Inside a wall key cabinet, a panel swings like a page and carries keys on both faces. Please design that panel. Datum: the middle of its upright hinge axis, heights positive upward.

- Hinge: 120 mm long, on a 2.4 mm wire 112.4 mm long. The fixed half has 19.8 mm knuckles centred at -50, -10 and +30; the lowest is dented below the wire's end, so that the wire can't drop out.
- A spring catch, 14 mm wide and centred at +11, grips the free edge. Its valley lies 131.5 mm from the axis, 1.6 mm to the door side of it, and should be pushed back by about 0.5 mm.
- Each face takes a hook strip 119 x 46 mm. Keys hang 70 mm below a seat 5 mm above the strip's lower edge, and the two sets must not tangle.
- Room: from -118 to +80 in height.
- Load: ten sets, 5 N in all, or a 20 N pull on any one hook. Indoors. 100,000 a year.

This is a flat plate that turns, so I blank it from 0.76 mm DC01 in a progressive die and curl the knuckles from the same sheet. That saves a separate hinge half and its welds. It is powder coated after welding.

Three knuckles, at -30, +10 and +50, fill the gaps in the fixed half, with 0.2 mm between neighbours. They are curled to a 2.55 mm bore for the 2.4 mm wire. The top one is dented beyond the wire's end, once it is in, to keep it there.

The free edge stands 132 mm from the axis, so it pushes the catch back by 0.5 mm. The curl sets the plate's middle about 1.7 mm to the door side, in line with the valley. The plate runs from +59.9 to -92. With strips at the top, the seats are at about +19 and 70 mm keys end at -51, so the plate separates them fully. The free corners are rounded to 2 mm for the hands.

The part in OpenSCAD (millimetres):

```openscad
// Leaf. X points up, from the middle of the hinge; the hinge axis lies at Y = 0, Z = 2.035,
// and the door-side face at Z = 0.

$fn = 96;

T = 0.76;
PIN_D = 2.4;
PIN_PLAY = 0.15;
// a dent in each end knuckle shuts the wire in
DENT_R = 1;
DENT_DEPTH = 0.7;
DENT_AT = 2.1;
CURL_R = (PIN_D + PIN_PLAY) / 2;
CURL = 285;
KNUCKLE = 20;
END_PLAY = 0.1;
LEAF_HINGE_L = 120;
KNUCKLE_GAP = 3;
LEAF_W = 132;
LEAF_H = 152;
LEAF_R = 2;

// Middles of every second knuckle along a hinge.
function knuckles(length, first) =
    [for (i = [first : 2 : floor(length / KNUCKLE) - 1]) KNUCKLE * (i + 0.5) - length / 2];

height = CURL_R + T;

// Point in y and z at that radius of the curl, the angle counted from its bottom.
function on_curl(r, angle) = [r * sin(angle), height - r * cos(angle)];

// A strip that ends in a curl, centred on that middle along the hinge.
module knuckle(middle) {
    width = KNUCKLE - 2 * END_PLAY;
    steps = ceil($fn * CURL / 360);
    translate([middle, 0, 0])
        rotate([90, 0, 90])
            linear_extrude(height = width, center = true)
                polygon(concat(
                    [[-KNUCKLE_GAP - 1, 0]],
                    [for (i = [0 : steps]) on_curl(CURL_R + T, CURL * i / steps)],
                    [for (i = [steps : -1 : 0]) on_curl(CURL_R, CURL * i / steps)],
                    [[-KNUCKLE_GAP - 1, T]]
                ));
}

middles = knuckles(LEAF_HINGE_L, 1);
ends = [LEAF_HINGE_L / 2 - LEAF_H, LEAF_HINGE_L / 2 - END_PLAY];

end = middles[len(middles) - 1];
x = end + sign(end) * (KNUCKLE / 2 - DENT_AT);
punch = [x, 0, height + CURL_R + T + DENT_R - DENT_DEPTH];

module bulge() {
    intersection() {
        translate(punch)
            sphere(r = DENT_R + 0.9 * T);
        translate([x, 0, height])
            rotate([0, 90, 0])
                cylinder(h = KNUCKLE, r = CURL_R + T / 2, center = true);
    }
}

module plate() {
    linear_extrude(height = T)
        hull() {
            for (corner = [ends[0] + LEAF_R, ends[1] - LEAF_R])
                translate([corner, -LEAF_W + LEAF_R])
                    circle(r = LEAF_R);
            translate([ends[0], -LEAF_W + LEAF_R])
                square([ends[1] - ends[0], LEAF_W - LEAF_R - KNUCKLE_GAP]);
        }
}

difference() {
    union() {
        plate();
        for (middle = middles)
            knuckle(middle);
        bulge();
    }
    translate(punch)
        sphere(r = DENT_R);
}
```
